In this switch drive a handle turns a crank, the crank pushes a spring lever to dead centre, and the spring then throws the lever on. This part joins the crank's hub to the lever. Radii count from the common axis.

- The hub is 44 mm in diameter and turns 130° with the handle, in both directions.
- The lever turns beside it on the same axis and carries a 16 mm stud at radius 62. The stud reaches 11.4 mm beyond the lever's face.
- The part must push the stud either way. Past dead centre the stud must be free to run ahead by 72° in opening and 68° in closing, without being held back by the crank.
- If the switch sticks, the crank must catch up and force the stud. A hand force of 300 N at 450 mm then gives 135 / 0.062 = 2.2 kN on it.
- Clearance: a pin with its clip stands out of the lever's face, beginning at radius 92 in line with the stud.
- 300 a year.

The stud has to be pushed, released and, if need be, pushed again. A curved slot does all three without a latch. Its centreline lies at radius 62 and spans 72°, the longer of the two throws, so one end drives the stud and the other is not reached before the throw ends.

The slot is 16.4 mm wide for the 16 mm stud. I laser-cut the plate from 9.53 mm steel, which the stud passes right through. At 2.2 kN the stud presses on the slot's end with 2,200 / (16 x 9.53) = 14 MPa.

The sector extends 24° past the centre of each slot end, which leaves 17 mm of steel behind the stud. Its outer radius of 82 mm leaves an 11.8 mm rim outside the slot and passes the lever's pin clip with 10 mm to spare.

The 44.2 mm bore slips over the hub for welding. Away from the sector only a ring of 33 mm radius remains. Zinc plating follows welding.

CAD program (OpenSCAD, mm):

```openscad
// Crank arm.

$fn = 180;

THICK = 9.53;
WELD_GAP = 0.2;
CRANK_HUB_D = 44;
THROWS = [68, 72];
STUD_R = 62;
STUD_D = 16;
SLOT_PLAY = 0.4;
// SECTOR_END: degrees beyond the centre of each slot end
SECTOR_R = 82;
SECTOR_END = 24;
SECTOR_BOSS_R = 33;
CRANK_LOST = max(THROWS);
FILLET_R = 8;

function polar(r, angle) = [r * cos(angle), r * sin(angle)];

function arc(r, start, end) =
    let (n = ceil($fn * abs(end - start) / 360))
    [for (i = [0:n]) polar(r, start + (end - start) * i / n)];

module sector(r0, r1, start, end) {
    polygon(concat(arc(r1, start, end), arc(r0, end, start)));
}

// A slot with round ends along an arc.
module arc_track(r, width, start, end) {
    sector(r - width / 2, r + width / 2, start, end);
    for (angle = [start, end])
        rotate(angle) translate([r, 0]) circle(d = width);
}

// Rounds the outer and the inner corners.
module fillet(r) {
    offset(r = r) offset(delta = -r)
        offset(r = -r) offset(delta = r)
            children();
}

bore = CRANK_HUB_D;
lost = CRANK_LOST;

linear_extrude(THICK)
    difference() {
        fillet(FILLET_R)
            union() {
                circle(SECTOR_BOSS_R);
                sector(bore / 2, SECTOR_R, -lost - SECTOR_END, SECTOR_END);
            }
        circle(d = bore + WELD_GAP);
        arc_track(STUD_R, STUD_D + SLOT_PLAY, -lost, 0);
    }
```
